Along the foot of a sideboard runs a board that hides the space under the case. 200 are needed a year. Heights are from the floor.

- It stands in front of the case's lower rail, which is 32 mm thick and has its lower edge at height 74, with a 23 mm packing strip between them. The strip covers heights 58 to 98. Both can be drilled from behind.
- At the ends it meets side boards, 22 mm thick, in 45-degree corners. Their outer faces are 1,774 mm apart.
- Door-track brackets pass above it at 99.9 mm, and must not touch.
- A separate foot, 22 mm thick, is glued under each end, from height 3 to 19. Between the feet the board must clear an uneven floor.
- If the sideboard starts to tip, each front corner takes about 1,260 N.
- Shoes and vacuum cleaners knock it.
- Our router takes work up to 1 m long; longer pieces are moulded, sawn and drilled.

The board is too long for the router, so nothing on it may need shaping part-way along. It is one straight teak moulding, 22 mm thick, with its lower edge at the height of the feet's upper face. The feet then make the relief, and the middle clears the floor by 19 mm.

It is 79 mm high and ends at 98 mm, level with the packing strip and 1.9 mm under the track brackets. The upper front edge is rounded to 6 mm against knocks. Both ends are sawn to 45 degrees, so no end grain shows at the corners.

The face has no screws. Four 4 x 70 screws come from behind, through the rail and the packing strip, and bite 15 mm into the board. Their pilot holes are 16 mm deep and leave 6 mm of wood in front. Glue on the packing strip and in the mitres carries a corner's load on into the case. The grain runs lengthwise, and the finish is oil.

The part in CadQuery (millimetres):

```python
"""Plinth front."""

import cadquery as cq

OVERHANG = 45  # of top and plinth, in front of the case
CASE_W = 1730
RAIL_T = 32
SCREW_D = 4
PILOT = 0.7
PLINTH_SCREW = 70
PLINTH_T, PLINTH_Z, PLINTH_R, RELIEF_Z = 22, 98, 6, 19
PLINTH_L = CASE_W + 2 * PLINTH_T
PACKER_T = OVERHANG - PLINTH_T
PLINTH_SCREWS = (-720, -240, 240, 720)
PLINTH_SCREW_Z = 86


def pilot_holes(points, bite, screw=SCREW_D):
    return (
        cq.Workplane("XZ", origin=(0, PLINTH_T, 0))
        .pushPoints(points)
        .circle(PILOT * screw / 2)
        .extrude(bite + 1)
    )


def plinth_board(start, end, bottom):
    # Both ends are cut to 45 degrees; the tips lie at y = 0.
    return (
        cq.Workplane("XY", origin=(0, 0, bottom))
        .polyline([(start, 0), (end, 0), (end - PLINTH_T, PLINTH_T), (start + PLINTH_T, PLINTH_T)])
        .close()
        .extrude(PLINTH_Z - bottom)
        .faces(">Z")
        .edges("<Y")
        .fillet(PLINTH_R)
    )


result = plinth_board(-PLINTH_L / 2, PLINTH_L / 2, RELIEF_Z).cut(
    pilot_holes([(x, PLINTH_SCREW_Z) for x in PLINTH_SCREWS], PLINTH_SCREW - RAIL_T - PACKER_T)
)
```
